A hand-turned plug opens and shuts a 3.2 mm passage in an acid valve. Heights are from the passage's axis.

- Barrel: PFA, bore 10.00 ±0.01 mm, 16.8 mm outside, end faces at +6.5 and -6.5 mm, bore's top edge chamfered 0.5 mm.
- Seal 3.45 bar at 65 °C, even once the materials have crept, with no spring or adjustment, and turn at 0.5 N m or less.
- Handle: a 6.1 mm rod across the top, parallel to the flow when open. It must pass over nuts that reach +8.7 mm, with at least 3 mm to spare.
- Retaining ring under the barrel: 4 mm high; rib bored 9.1 mm and 1.75 mm high, with a 9.6 mm mouth on top and a 10.5 mm recess below. It is pushed on from below, and end play may be 0.3 mm at most.
- Room: from -12 to +27 mm.
- Strong acids, hydrofluoric included; no metal. 5,000 a year.

With no spring allowed, the fit itself must seal. PTFE slides easily and resists the acids, and is turned from rod.

The stem is 10.16 ±0.01 mm at 23 °C. That gives about 2.7 MPa of contact when new and about 0.5 MPa once both pieces have crept hot, against 0.35 MPa in the line. Turning takes an estimated 0.43 N m at the tightest fit. The 3.2 mm flow hole is countersunk to 4 mm so its edge doesn't wipe the ports.

The 16 mm head rests on the barrel. Its 6.0 mm cross hole at +15.5 mm grips the rod, 3.7 mm clear of the nuts. Both cross holes are made in one set-up, so they stay parallel.

Below, a 9.8 mm lip catches the ring's rib by 0.35 mm a side. The 2 mm groove leaves 0.25 mm play. A 6 mm hollow lets the tail's wall bend in as the ring goes on.

The part in OpenSCAD (millimetres):

```openscad
// Plug. Head, sealing stem and hollow, grooved tail, about the flow hole, which lies along the bar.

$fn = 96;
eps = 0.01;

ORIFICE = 3.2;
LEAD_ANGLE = 20;  // of the stem's lead-in

// Length of a cone between two diameters.
function run(d1, d2, angle = LEAD_ANGLE) = (d1 - d2) / 2 / tan(angle);

BARREL_H = 13;
BORE_D = 10;
HEAD_D = 16;
HEAD_H = 16;
HEAD_EDGE = 0.5;
SQUEEZE = 0.16;
STEM_D = BORE_D + SQUEEZE;
STEM_ROOT = 0.45;
ORIFICE_MOUTH = 4;  // countersunk, so that no sharp edge wipes the ports
LIP_D = 9.8;  // the ring snaps over the lip
GROOVE_D = 9;
GROOVE_W = 2;
TAIL_LEAD = 1.3;
TAIL_BORE = 6;  // the tail's wall bends in while the ring passes
TAIL_DEPTH = 3.5;
END_PLAY = 0.25;
SHOULDER_Z = BARREL_H / 2;
TOP_Z = SHOULDER_Z + HEAD_H;
BAR_D = 6.1;
BAR_Z = TOP_Z - 7;
BAR_HOLE = BAR_D - 0.1;  // a press fit
RING_H = 4;
RIB_H = GROOVE_W - END_PLAY;
AXIS_Z = RING_H + END_PLAY + BARREL_H / 2;
LIP_H = RING_H - RIB_H;

tail = -AXIS_Z;
lip = LIP_H - AXIS_Z;
stem = -BARREL_H / 2;

// Points of an arc about c, from angle a1 to a2.
function arc(c, r, a1, a2, n = 24) =
    [for (i = [0:n]) let (a = a1 + (a2 - a1) * i / n) c + r * [cos(a), sin(a)]];

module section() {
    polygon(concat(
        [[0, tail], [GROOVE_D / 2, tail], [LIP_D / 2, tail + TAIL_LEAD], [LIP_D / 2, lip],
         [GROOVE_D / 2, lip], [GROOVE_D / 2, stem], [LIP_D / 2, stem],
         [STEM_D / 2, stem + run(STEM_D, LIP_D)]],
        arc([STEM_D / 2 + STEM_ROOT, SHOULDER_Z - STEM_ROOT], STEM_ROOT, 180, 90),
        arc([HEAD_D / 2 - HEAD_EDGE, SHOULDER_Z + HEAD_EDGE], HEAD_EDGE, -90, 0),
        arc([HEAD_D / 2 - HEAD_EDGE, TOP_Z - HEAD_EDGE], HEAD_EDGE, 0, 90),
        [[0, TOP_Z]]
    ));
}

// Flow hole along z, countersunk at 90 degrees from both sides of the stem.
module flow_hole() {
    end = STEM_D / 2 + eps;
    mouth = ORIFICE_MOUTH / 2 + eps;
    neck = end - (mouth - ORIFICE / 2);
    rotate_extrude()
        polygon([[0, -end], [mouth, -end], [ORIFICE / 2, -neck],
                 [ORIFICE / 2, neck], [mouth, end], [0, end]]);
}

module plug() {
    difference() {
        rotate_extrude() section();
        translate([0, 0, tail - eps])
            cylinder(d = TAIL_BORE, h = TAIL_DEPTH + eps);
        rotate([0, 90, 0]) flow_hole();
        translate([0, 0, BAR_Z]) rotate([0, 90, 0])
            cylinder(d = BAR_HOLE, h = HEAD_D + 2, center = true);
    }
}

plug();
```
